- The pin hangs a rover's rear wheel fork on a spherical bearing and lets the motor leads through on the roll axis.
- Datum: ball centre; z rearward, mm.
- Ball: bore 17, from z -7 to 7. It must stay fixed on the pin.
- Fork: front face at z 13, with a round pocket 32 across and 6 deep. Four M3 screws come from behind on a 12.5 radius, at 45° to upright. The leads' hole in the pocket's floor is 11.2 across.
- A fixed plate with a 26 mm eye lies between z 5 and 8; the pin tilts 3° in it.
- Leads: two of 3.5 mm. A 4.2 mm plug must pass beside a lead that is already in. They twist 15° each way and mustn't chafe; a PTFE tube 12 × 10, 27 long, is available.
- Load at the ball: 160 N across, 220 N along.
- 10 a year, in vacuum.

The leads set the size. A plug beside a lead needs 7.7 mm, so the 10 mm PTFE tube passes both, and it asks for a 12 mm bore. Inside a 17 mm ball that leaves 2.5 mm of wall. Bending is slight: 160 N × 13 mm on the neck's 624 mm³ is 3 MPa.

It is turned from stainless 303, with journal, shoulder and flange in one chucking so that the ball sits square to the fork. The journal is 17.01 mm, a light press. A 19.5 mm shoulder stops the ball on one side and a circlip groove on the other.

The flange is 31.95 across and 6 thick. It fills the fork's pocket, centres there, and has four M3 threads outside the neck. At the front end the bore narrows to 11.2 mm for 1.5 mm, and at the rear the fork's hole is as narrow, so the tube can't creep out. Both mouths are chamfered.

CAD program (build123d, mm):

```python
"""Pivot pin."""

from math import cos, radians, sin
from build123d import *

END_FLOAT = 0.1
RING_T = 1
GROOVE_W = 1.1
FORK_START = 177
BALL_X = 164
BALL_BORE = 17
BALL_W = 14
RACE_D = 30
PIN_BORE, PIN_NECK_D, PIN_FLANGE_D, PIN_FLANGE_T, PIN_SCREW_R, PIN_NOSE = 12, 19.5, 32, 6, 12.5, 3
PIN_GROOVE_D = 16.2
PIN_LIP_D = 11.2
PIN_LIP = 1.5
TIGHT = 0.01
DOWN = (Align.CENTER, Align.CENTER, Align.MAX)


def sunk(places, depth):
    return [place * Pos(0, 0, -depth) for place in places]


def ring_of(radius, angles, z=0):
    return [Pos(radius * cos(radians(a)), radius * sin(radians(a)), z) for a in angles]


def holes(places, d, depth, lead_in=0):
    with Locations(*places):
        Cylinder(d / 2, depth, align=DOWN, mode=Mode.SUBTRACT)
        if lead_in:
            Cone(d / 2, d / 2 + lead_in, lead_in, align=DOWN, mode=Mode.SUBTRACT)


def section(points):
    """The half section of a round piece, from (diameter, z) corners."""
    with BuildSketch(Plane.XZ) as half:
        Polygon(*[(d / 2, z) for d, z in points], align=None)
    return half.sketch


PIN_FLANGE_AT = FORK_START - BALL_X
PIN_HOLES = ring_of(PIN_SCREW_R, (45, 135, 225, 315))
PIN_START, PIN_END, PIN_RIM_D = -BALL_W / 2 - PIN_NOSE, PIN_FLANGE_AT + PIN_FLANGE_T, PIN_FLANGE_D - 0.05
PIN_OUTSIDE = [(BALL_BORE - 1, PIN_START), (BALL_BORE + TIGHT, PIN_START + 0.5), (BALL_BORE + TIGHT, BALL_W / 2), (PIN_NECK_D, BALL_W / 2), (PIN_NECK_D, PIN_FLANGE_AT),
               (PIN_RIM_D - 0.6, PIN_FLANGE_AT), (PIN_RIM_D, PIN_FLANGE_AT + 0.3), (PIN_RIM_D, PIN_END - 0.5), (PIN_RIM_D - 1, PIN_END)]
PIN_INSIDE = [(PIN_LIP_D + 0.8, PIN_START), (PIN_LIP_D, PIN_START + 0.4), (PIN_LIP_D, PIN_START + PIN_LIP), (PIN_BORE, PIN_START + PIN_LIP), (PIN_BORE, PIN_END - 0.6), (PIN_BORE + 1.2, PIN_END)]
PIN_GROOVE_AT = -BALL_W / 2 - END_FLOAT - RING_T

with BuildPart() as pin:
    revolve(section(PIN_OUTSIDE + PIN_INSIDE[::-1]), Axis.Z)
    revolve(section([(PIN_GROOVE_D, PIN_GROOVE_AT), (RACE_D, PIN_GROOVE_AT), (RACE_D, PIN_GROOVE_AT + GROOVE_W), (PIN_GROOVE_D, PIN_GROOVE_AT + GROOVE_W)]), Axis.Z, mode=Mode.SUBTRACT)
    holes(sunk(PIN_HOLES, -PIN_END), 3, PIN_FLANGE_T)

result = pin.part
```
